A motor's pinion with 34 teeth of module 2 turns a hollow shaft 96 mm away, and this gear sits on that shaft. It passes 37 N m at peak and runs at up to 1,620 rpm in grease.

From the shaft's end: the pinion's teeth span −1 to 15 mm; a circlip's inner face is at 4 mm, and its lugs reach 38.6 mm across; a shoulder stands at 30 mm. The shaft has a 30 × 0.5 involute spline. From 18 to 30 mm the gear must also carry a 6908 bearing (40 × 62 × 12 mm), whose outer ring lies in the next gear; that gear's face is at 18 mm. It must slide on by hand with the bearing fitted. 300 a year.

Centre distance and module settle the teeth: 2 × 96 / 2 − 34 = 62. The toothed rim is 14 mm wide, so the wider pinion covers it fully, and it stays 4 mm clear of the next gear.

At 37 N m the tooth force is 37 / 0.062 = 597 N, and the flanks see roughly 470 MPa. Case-hardened 16MnCr5 bears about three times that. The blank is turned, the spline broached and the teeth hobbed, all before hardening.

The hub carries the bearing on a seat ground to a light press fit on 40 mm, against a 46 mm shoulder. Beneath it the spline leaves nearly 5 mm of wall. In the other end a recess 44 mm across and 4 mm deep takes the circlip with its lugs, so the ring holds the gear against the shaft's shoulder without adding length.

CAD program (build123d, mm):

```python
"""Bend gear."""

import math
from collections import namedtuple
from build123d import *

PRESS = 0.011
LEAD_IN = 0.5
Key = namedtuple("Key", "width height sunk")
KEYS = {24: Key(8, 7, 4), 32: Key(10, 8, 5), 45: Key(8, 5, 3)}  # DIN 6885, by shaft; the low form for 45
SPLINE_MODULE = 0.5
SPLINE_PLAY = 0.02
WRIST_MODULE = 2
WRIST_TEETH = {"roll": (68, 28), "bend": (62, 34), "flange": (56, 40)}  # gear, pinion: stepped, so that each pinion passes clear of the gears behind its own
BACKLASH = 0.1
BEARINGS = {2206: (30, 62, 25), 6002: (15, 32, 9), 6006: (30, 55, 13), 6009: (45, 75, 16), 6804: (20, 32, 7), 6818: (90, 115, 13), 6908: (40, 62, 12)}


def chain(arcs):
    """The face inside a row of corners (point,) and arcs (start, middle, end) that lines join."""
    edges = []
    for arc, following in zip(arcs, arcs[1:] + arcs[:1]):
        if len(arc) == 3:
            edges.append(Edge.make_three_point_arc(*arc))
        if (following[0] - arc[-1]).length > 1e-6:
            edges.append(Edge.make_line(arc[-1], following[0]))
    face = Face(Wire(edges))
    return face if face.normal_at().Z > 0 else -face


def outline(points):
    """A polygon of (x, y) or (x, y, corner radius)."""
    arcs = []
    for k, point in enumerate(points):
        p = Vector(*point[:2])
        if len(point) == 2 or not point[2]:
            arcs.append((p,))
            continue
        a, b = ((Vector(*points[i % len(points)][:2]) - p).normalized() for i in (k - 1, k + 1))
        half, r = math.acos(a.dot(b)) / 2, point[2]
        arcs.append((p + a * (r / math.tan(half)), p + (a + b).normalized() * (r / math.sin(half) - r), p + b * (r / math.tan(half))))
    return chain(arcs)


def spun(points, plane=Plane.XY):
    """An outline of (radius, height, corner radius), revolved about the plane's normal."""
    with BuildPart() as part:
        revolve(Plane.XZ * outline(points), Axis.Z)
    return part.part.moved(plane.location)


def rod(d, z0, z1, at=(0, 0)):
    return Solid.make_cylinder(d / 2, z1 - z0, Plane((*at, z0)))


def block(x0, x1, y0, y1, z0, z1):
    return Solid.make_box(x1 - x0, y1 - y0, z1 - z0, Plane((x0, y0, z0)))


Round = namedtuple("Round", "outer bore grooves cone", defaults=((), (), ()))


def contour(steps, inside=False):
    """(radius, z) along steps (diameter, up to z) from z = 0, with a lead-in on each outer corner."""
    points, z0, way = [], 0, -1 if inside else 1
    for k, (d, z1) in enumerate(steps):
        r = d / 2
        free = [d > 0 and (not 0 <= i < len(steps) or (d - steps[i][0]) * way > 4 * LEAD_IN) for i in (k - 1, k + 1)]
        points += [(r - way * LEAD_IN, z0), (r, z0 + LEAD_IN)] if free[0] else [(r, z0)]
        points += [(r, z1 - LEAD_IN), (r - way * LEAD_IN, z1)] if free[1] else [(r, z1)]
        z0 = z1
    return points


def outer_contour(shape):
    points = contour(shape.outer)
    if shape.cone:
        (d, end_z), (least, length) = shape.outer[-1], shape.cone
        points[-2:] = [(d / 2, end_z - length), (least / 2, end_z)]
    return points


def turned(shape):
    inner = contour(shape.bore, True) if shape.bore else [(0, 0), (0, shape.outer[-1][1])]
    blank = spun(outer_contour(shape) + inner[::-1])
    grooves = [rod(d, z0, z1) if inside else rod(2 * d, z0, z1) - rod(d, z0, z1) for d, z0, z1, inside in shape.grooves]
    with BuildPart() as part:
        add(blank)
        if grooves:
            add(grooves, mode=Mode.SUBTRACT)
    return part.part


def tip(module, teeth):
    return module * (teeth + 2)


def flank(module, teeth, r):
    """Half the angle of an involute tooth of 20 degrees at radius r."""
    involute = lambda a: math.tan(a) - a
    base = module * teeth / 2 * math.cos(math.radians(20))
    return (math.pi * module / 2 - BACKLASH) / (module * teeth) + involute(math.radians(20)) - involute(math.acos(min(base / r, 1)))


def tooth_gaps(module, teeth, z0, z1):
    """What the hob takes from a blank; a tooth stands on +x."""
    pitch = module * teeth / 2
    root, top = pitch - 1.25 * module, pitch + 1.1 * module
    foot = max(pitch * math.cos(math.radians(20)), root)
    polar = lambda r, t: Vector(r * math.cos(t), r * math.sin(t))
    arcs = []
    for k in range(teeth):
        t = math.tau * k / teeth
        rising, falling = ([polar(r, t + side * flank(module, teeth, r)) for r in (foot, (foot + top) / 2, top)] for side in (-1, 1))
        roots = [[(polar(root, t + side * flank(module, teeth, foot)),)] if foot > root else [] for side in (-1, 1)]
        arcs += [*roots[0], tuple(rising), tuple(falling[::-1]), *roots[1]]
    gaps = Face(Wire.make_circle(top + module), [chain(arcs).outer_wire()])
    return Solid.extrude(Pos(0, 0, z0) * gaps, (0, 0, z1 - z0))


Spline = namedtuple("Spline", "teeth tip neck bore")
SPLINES = {size: Spline(round(size / SPLINE_MODULE) - 2, size - 0.1, size - 2.4, size - 1.9) for size in (15, 30, 44)}


def spline_outline(size):
    """The broach's section, for a hub."""
    teeth = SPLINES[size].teeth
    radii = [SPLINES[size].bore / 2 - 0.01, SPLINE_MODULE * teeth / 2, size / 2 + 0.1]
    tooth = [(r, side * (flank(SPLINE_MODULE, teeth, r) + SPLINE_PLAY / 2 / r)) for side in (-1, 1) for r in radii[::-side]]
    return [(r * math.cos(t + math.tau * k / teeth), r * math.sin(t + math.tau * k / teeth)) for k in range(teeth) for r, t in tooth]


def spline_way(size, z0, z1):
    return Solid.extrude(Pos(0, 0, z0) * outline(spline_outline(size)), (0, 0, z1 - z0))


def keyway_top(shaft):
    return shaft / 2 + KEYS[shaft].height - KEYS[shaft].sunk + 0.3


def keyway(shaft, z0, z1):
    """A hub's keyway, on +x."""
    return block(0, keyway_top(shaft), -KEYS[shaft].width / 2, KEYS[shaft].width / 2, z0, z1)


Gear = namedtuple("Gear", "module teeth z0 z1 shaft blank")
(ROLL_Z, ROLL_PINION_Z), (BEND_Z, BEND_PINION_Z), (FLANGE_Z, FLANGE_PINION_Z) = WRIST_TEETH.values()
BEND_GEAR = Gear(WRIST_MODULE, BEND_Z, 0, 14, 30, Round([(tip(WRIST_MODULE, BEND_Z), 14), (46, 18), (BEARINGS[6908][0] + PRESS, 30)], [(44, 4), (SPLINES[30].bore, 30)]))
gear = BEND_GEAR

blank, length = turned(gear.blank), gear.blank.outer[-1][1]
broached = (spline_way if gear.shaft in SPLINES else keyway)(gear.shaft, -1, length + 1)
with BuildPart() as part:
    add(blank)
    add(broached, mode=Mode.SUBTRACT)
    add(tooth_gaps(gear.module, gear.teeth, gear.z0 - 1, gear.z1 + 1), mode=Mode.SUBTRACT)

result = part.part
```
